- Joins a wafer pod's plate to the ball guide and belt of a sealed axis; 600 a year. In mm: x from its middle, z from the base's underside.
- Base channel: y ±25 to z 21, ±31.5 to z 45, ±28 to z 51.5; slot ±20 up to z 56; floor z 7.
- Two 5×8×100 raceways: backs y ±19, z 14; 5 mm balls return at y ±14.5, round end caps. Each cap: 2.5 mm pins at y ±9, z 14; M2.5 at y ±4.5, z 11 and 17.
- Seal grooves: 2.4, y ±21.6, z 22.
- Free belt: y 9–13, z 19.8–41. Belt anchors: seats z 49, M4 at x ±41, y ±5.5, 300 N.
- A 50 wide strip arches over: z 63.5 at x 0, 55 at x ±90. Roller axles, 3 mm: x 0, z 59; x ±78, z 60.15. Middle roller: 9 × 29.8, with a 1 mm shim at each end.
- Plate, 1.3 kg, with 8 kg on it: z 67, M5 on 80×64, 4 mm dowels (−26, 32), (26, −32).
- Bumpers, 12 mm: x ±50, y 23, z 34, about 1 kN.
- Cover over the strip: lies at z 65.8, out to y ±28.2; M3 into the flanges' ends at y ±32, z 60.5.
- Grease nipples, M3, one for each row of balls, under the plate's holes at (13, 32), (−13, −32).

The load has to leave the base through a 40 mm slot, and the strip that closes this slot must pass over the same piece. That gives a body inside the base, a 38 mm neck with 1 mm a side, and two flanges above. Most of this is one constant section, so I extrude it in 6063-T6 and mill the seats, steps and ends.

- **Length.** The body is 100 mm long, like its raceways. The flanges run on to 178 mm, because the outer roller axles sit at x ±78.
- **Top.** Between the flanges it steps down from z 61.4 to 59.2, which leaves at least 1.1 mm under the strip, and to 49 for the belt anchors.
- **Tunnel.** 28 × 23 mm passes the sagging belt and the air that the carriage displaces.
- **Ball return.** 5.4 mm bores give the balls 0.4 mm of play.
- **Bumper rib.** One side is widened to y 30. The plain side, at 23.5, would meet only about half of each bumper.

CAD program (CadQuery, mm):

```python
"""Carriage."""

from math import sqrt
import cadquery as cq

PITCHES = {2.5: 0.45, 3: 0.5}
POINT = 0.3  # a drill's point, in diameters
PRESS = 0.02
EDGE_R, CORNER_R = 0.5, 1  # edges of sections; corners of sections and blanks
REAM_RUN_OUT = 1
LIP_Z = 51.5
STRIP_T = 0.15
STRIP_Z = 55
STRIP_LIFT, STRIP_R, STRIP_FOOT_X = 8.5, 150, 90  # its wave through the carriage, which bends it to 100 MPa
BALL_Y = 24.5
BALL_Z = 14
RACE_GAP = 0.5
RACE_T = 5
RACE_H = 8
RACE_SEAT_Y, RACE_SEAT_H = BALL_Y - RACE_GAP - RACE_T, RACE_H + 0.06  # the carriage's recess, with room for adhesive
TURN_R = 5
RETURN_D = 5.4
RETURN_Y = BALL_Y - 2 * TURN_R
RETURN_CAP_H = 11
POST_Y = 4.5
CAP_PIN_Y, CAP_PIN_D, CAP_PIN_L, RETURN_MOUTH = 9, 2.5, 3, RETURN_D + 0.4
RETURN_SCREWS, RETURN_THREAD = [(POST_Y, -3), (POST_Y, 3)], 9
SEAL_AT = (21.6, 22)
SEAL_BEAD = 2.4
SEAL_SLIT = 1.4
CARRIAGE_L, CARRIAGE_Y, CARRIAGE_BOTTOM, CARRIAGE_TOP = 100, 23.5, 7.8, 67
END_X = CARRIAGE_L / 2
NECK_X, NECK_Y, NECK_Z, SEAT_Z = 34, 19, LIP_Z - 1, 49
FLANGE_X, FLANGE_Y, FLANGE_Z = 89, (27, 37), 56.6
FLANGE_MID = sum(FLANGE_Y) / 2
WING_X, WING_TOP, WING_STEP, WING_R = 17, 61.4, 59.2, 3.5
TUNNEL_W, TUNNEL_Z, TUNNEL_R = 28, (BALL_Z + RETURN_CAP_H / 2, 42.5), 1  # the floor is level with the return caps, under the sag of the belt's free run
ROLLER_D, ROLLER_X, LIFT_ROLLER_L, ROLLER_AXLE_D, SHIM_T = 9, 78, 29.8, 3, 1
ROLLER_HOLE_D = ROLLER_AXLE_D + 0.02
LIFT_Z = STRIP_Z + STRIP_LIFT - ROLLER_D / 2
PRESS_Z = STRIP_Z + STRIP_R - sqrt((STRIP_R - STRIP_T - ROLLER_D / 2)**2 - (STRIP_FOOT_X - ROLLER_X)**2)  # here the strip is 0.5 off its seat
ROLLERS = [(0, LIFT_Z), (-ROLLER_X, PRESS_Z), (ROLLER_X, PRESS_Z)]
LIFT_POCKET_L, LIFT_POCKET_W, LIFT_POCKET_R, LIFT_POCKET_Z = ROLLER_D + 4, LIFT_ROLLER_L + 2 * SHIM_T + 0.2, 3.2, LIFT_Z - ROLLER_D / 2 - 1
GREASE_X, GREASE_Y, GREASE_D, GREASE_THREAD = 13, 16.5, 2, 3.8
GREASE_CROSS_L, NIPPLE_HOLE_L = FLANGE_Y[1] - GREASE_Y + GREASE_D, CARRIAGE_TOP - LIFT_Z - 0.5
COVER_SCREW_Z = 60.5
COVER_THREAD = 6
COVER_Z = 65.8
COVER_SEAT_Y = 28.6
STRIKER_Y, STRIKER_H = 30, 14  # the rib whose ends meet the bumpers
TABLE_SCREWS = [(x, y) for x in (-40, 40) for y in (-FLANGE_MID, FLANGE_MID)]
TABLE_DOWELS, DOWEL_D = [(-26, FLANGE_MID), (26, -FLANGE_MID)], 4
BELT_Z = 33
ANCHOR_SCREW = (41, 5.5)
BUMPER_AT = (23, 34)
UP, DOWN = (0, 0, 1), (0, 0, -1)
BOTH = (-1, 1)


def pad(xs, ys, zs):
    spans = (xs, ys, zs)
    middle = tuple(sum(span) / 2 for span in spans)
    return cq.Workplane("XY", origin=middle).box(*(abs(b - a) for a, b in spans))


def about(half, middle=0):
    return middle - half, middle + half


def turned(corners):
    """A solid of revolution about z through corners (r, z)."""
    return cq.Workplane("XZ").polyline(corners).close().revolve(360, (0, 0, 0), (0, 1, 0)).val()


def placed(hole, places, way):
    """Copies of the hole that enter at the places and run that way."""
    return cq.Compound.makeCompound([hole.moved(cq.Location(cq.Plane(at, normal=way))) for at in places])


def holes(places, way, d, depth, countersink=None):
    """Holes that enter at the places and run that way."""
    mouth = [(countersink / 2, 0), (d / 2, (countersink - d) / 2)] if countersink else [(d / 2, 0)]
    return placed(turned([(0, 0), *mouth, (d / 2, depth), (0, depth)]), places, way)


def core_d(d):
    return round(d - PITCHES[d], 2)


def core_depth(d, thread):
    return round(thread + 3 * PITCHES[d], 2)


def tapped(places, way, d, depth, drill_depth=None):
    """Blind holes, with the pilot drill's run-out and point under them."""
    pilot, floor = core_d(d), drill_depth or core_depth(d, depth)
    hole = turned([(0, 0), (d / 2, 0), (d / 2, depth), (pilot / 2, depth), (pilot / 2, floor), (0, floor + POINT * pilot)])
    return placed(hole, places, way)


def symmetric(corners):
    """The corners, completed about u = 0."""
    return [*corners, *[(-c[0], *c[1:]) for c in reversed(corners)]]


def along():
    """The plane of the carriage's section, at its -x end."""
    return cq.Workplane("YZ", origin=(-FLANGE_X, 0, 0))


inner, outer = FLANGE_Y
race_low, race_high = about(RACE_SEAT_H / 2, BALL_Z)

# Corners (y, z) or (y, z, radius)
section = symmetric([
    (CARRIAGE_Y, CARRIAGE_BOTTOM, EDGE_R), (CARRIAGE_Y, race_low), (RACE_SEAT_Y, race_low), (RACE_SEAT_Y, race_high),
    (CARRIAGE_Y, race_high), (CARRIAGE_Y, NECK_Z, CORNER_R), (NECK_Y, NECK_Z, EDGE_R), (NECK_Y, FLANGE_Z, CORNER_R),
    (outer, FLANGE_Z, EDGE_R), (outer, CARRIAGE_TOP), (inner, CARRIAGE_TOP), (inner, WING_TOP),
])
carriage = along().polyline([c[:2] for c in section]).close().extrude(2 * FLANGE_X)
for y, z, radius in (c for c in section if len(c) == 3):
    carriage = carriage.edges("|X").edges(cq.selectors.NearestToPointSelector((0, y, z))).fillet(radius)

striker = (
    along().pushPoints([(CARRIAGE_Y, BUMPER_AT[1])])
    .rect(2 * (STRIKER_Y - CARRIAGE_Y), STRIKER_H)
    .extrude(2 * FLANGE_X)
    .edges("|X").fillet(CORNER_R)
)
# the belt's free run and the displaced air pass here
tunnel = (
    along().pushPoints([(0, sum(TUNNEL_Z) / 2)])
    .rect(TUNNEL_W, TUNNEL_Z[1] - TUNNEL_Z[0])
    .extrude(2 * FLANGE_X)
    .edges("|X").fillet(TUNNEL_R)
)
carriage = carriage.union(striker).cut(tunnel)
for s in BOTH:
    carriage = (
        carriage
        .cut(along().pushPoints([(s * SEAL_AT[0], SEAL_AT[1])]).circle(SEAL_BEAD / 2).extrude(2 * FLANGE_X))
        .cut(along().pushPoints([(s * CARRIAGE_Y, SEAL_AT[1])]).rect(SEAL_BEAD, SEAL_SLIT).extrude(2 * FLANGE_X))
    )

for s in BOTH:
    carriage = (
        carriage
        .cut(pad((s * END_X, s * FLANGE_X), about(outer), (0, FLANGE_Z)))
        .cut(pad((s * END_X, s * FLANGE_X), about(inner), (FLANGE_Z, CARRIAGE_TOP)))
    )
for start, floor in ((NECK_X, SEAT_Z), (WING_X, WING_STEP)):  # the anchors' seats, and steps under the strip's slopes
    for s in BOTH:
        seat = pad((s * start, s * (start + END_X)), about(inner), (floor, CARRIAGE_TOP))
        carriage = carriage.cut(seat.edges("|Z").fillet(WING_R))
lift_pocket = pad(about(LIFT_POCKET_L / 2), about(LIFT_POCKET_W / 2), (LIFT_POCKET_Z, LIFT_POCKET_Z + ROLLER_D))
carriage = (
    carriage
    .cut(lift_pocket.edges("|Z").fillet(LIFT_POCKET_R))
    .cut(pad(about(FLANGE_X), about(COVER_SEAT_Y), (COVER_Z, CARRIAGE_TOP)))
    .cut(holes([(x, -outer, z) for x, z in ROLLERS], (0, 1, 0), ROLLER_HOLE_D, 2 * outer))
    .cut(holes([(x, FLANGE_MID, CARRIAGE_TOP) for x, _ in ROLLERS], DOWN, 3, CARRIAGE_TOP - FLANGE_Z))
    .cut(holes([(*at, CARRIAGE_TOP) for at in TABLE_SCREWS], DOWN, 5, CARRIAGE_TOP - FLANGE_Z))
    .cut(holes([(*at, CARRIAGE_TOP) for at in TABLE_DOWELS], DOWN, DOWEL_D - PRESS, CARRIAGE_TOP - FLANGE_Z))
)
for s in BOTH:
    inward = (-s, 0, 0)
    carriage = (
        carriage
        .cut(holes([(s * END_X, t * RETURN_Y, BALL_Z) for t in BOTH], inward, RETURN_D, END_X, countersink=RETURN_MOUTH))
        .cut(holes([(s * END_X, t * CAP_PIN_Y, BALL_Z) for t in BOTH], inward, CAP_PIN_D, CAP_PIN_L + REAM_RUN_OUT))
        .cut(tapped([(s * END_X, t * y, BALL_Z + z) for t in BOTH for y, z in RETURN_SCREWS], inward, 2.5, RETURN_THREAD))
        .cut(holes([(s * ANCHOR_SCREW[0], t * ANCHOR_SCREW[1], SEAT_Z) for t in BOTH], DOWN, 4, SEAT_Z - BELT_Z))
        .cut(tapped([(s * FLANGE_X, t * FLANGE_MID, COVER_SCREW_Z) for t in BOTH], inward, 3, COVER_THREAD))
        # Grease runs from the nipple under the strip and down into the return bore.
        .cut(tapped([(s * GREASE_X, s * FLANGE_MID, CARRIAGE_TOP)], DOWN, 3, GREASE_THREAD, NIPPLE_HOLE_L))
        .cut(tapped([(s * GREASE_X, s * outer, LIFT_Z)], (0, -s, 0), 3, GREASE_THREAD, GREASE_CROSS_L))
        .cut(tapped([(s * GREASE_X, s * GREASE_Y, CARRIAGE_BOTTOM)], UP, 3, GREASE_THREAD))
        .cut(holes([(s * GREASE_X, s * GREASE_Y, CARRIAGE_BOTTOM)], UP, GREASE_D, LIFT_Z - CARRIAGE_BOTTOM))
    )

result = carriage
```
